Exchangeable carrier plate for a mobile robot's deck. The integrator drills it for the customer's own fixtures. Measures in mm from the pallet's centre, x to the right, y rearward.

- Two 6 mm dowels stand 4 mm out of the flat deck at (80, −120) and (−60, 120).
- It must go on one way round only, by hand, without tools.
- An M5 thumb screw goes into the deck at (86, 5).
- Two clamps, shared with the next pallet, reach over the right-hand edge, from their M5 button screws at x = 108 back to x = 90, at y = ±127. They are set for a plate level with the dowels' tops. The next pallet begins at x = 116.
- Up to 200 N of parts, resting on the deck through the plate.
- 10 a year.

Since the deck carries the weight, this plate needs no stiffness of its own. It only has to locate, and to take threads for fixtures. I make it 200 × 270 × 4 mm from 6061. Four millimetres brings it level with the dowels' tops, where the clamps expect it.

The right edge is at x = 100, so each clamp holds 10 mm of plate and 16 mm stays free before the next pallet.

The dowel holes are 6.2: 0.1 mm of play all round, enough to drop the plate on by hand once the clamps are off. But their button screws need a hex key, and with them the plate can't be changed without tools. So I ask the clamps' designer for two M5 × 12 thumb screws in their place; this plate needs no change for them. The two dowels are not placed symmetrically. Turned half round, the plate would fit them only 20 mm further right, where it runs 4 mm into the next pallet. Even with that one off, it would cover the threads for the clamps and the thumb screw and couldn't be fastened, so no extra key is needed. A 5.5 mm hole takes the thumb screw.

The outline is laser cut with 3 mm corners, the fits are drilled in a jig, and the edges are broken because people handle it. The rest of the face is left blank for the integrator.

CAD program (build123d, mm):

```python
"""Plain pallet, drawn at its place on the robot: its centre is at x = -108, y = -165, and its underside lies on the deck at z = 788."""

from build123d import *

Z = Vector(0, 0, 1)
DOWN = (Align.CENTER, Align.CENTER, Align.MAX)
CLEAR = {3: 3.4, 4: 4.5, 5: 5.5, 6: 6.6, 8: 9, 10: 11}  # ISO 273 medium


def lifted(places, height):
    return [place * Pos(0, 0, height) for place in places]


def both(value):
    return (value, -value)


DECK_Z = 788
DECK_T = 6
FRAME_TOP = DECK_Z - DECK_T
PALLET, PALLET_X, PALLET_Y = (200, 270, 4), 108, -165
PALLET_PINS = [Pos(x + dx, PALLET_Y + dy, FRAME_TOP) for x in both(PALLET_X) for dx, dy in ((80, -120), (-60, 120))]  # a pallet fits one way round only
PALLET_KNOB = Pos(-22, -160, DECK_Z + PALLET[2])


def patch(x0, x1, y0, y1, radius=0, plane=Plane.XY):
    with BuildSketch() as sketch:
        with Locations(((x0 + x1) / 2, (y0 + y1) / 2)):
            RectangleRounded(abs(x1 - x0), abs(y1 - y0), radius) if radius else Rectangle(abs(x1 - x0), abs(y1 - y0))
    return plane * sketch.sketch


def block(x0, x1, y0, y1, z0, z1, radius=0, mode=Mode.ADD):
    extrude(patch(x0, x1, y0, y1, radius, Plane.XY.offset(z0)), z1 - z0, dir=Z, mode=mode)


def drill(places, d, depth):
    with Locations(*places):
        Cylinder(d / 2, depth, align=DOWN, mode=Mode.SUBTRACT)


def pallet(x):
    block(x - PALLET[0] / 2, x + PALLET[0] / 2, PALLET_Y - PALLET[1] / 2, PALLET_Y + PALLET[1] / 2, DECK_Z, DECK_Z + PALLET[2], 3)
    drill(lifted(PALLET_PINS, DECK_T + PALLET[2]), 6.2, PALLET[2])


with BuildPart() as plate:
    pallet(-PALLET_X)
    drill([PALLET_KNOB], CLEAR[5], PALLET[2])

result = plate.part
```
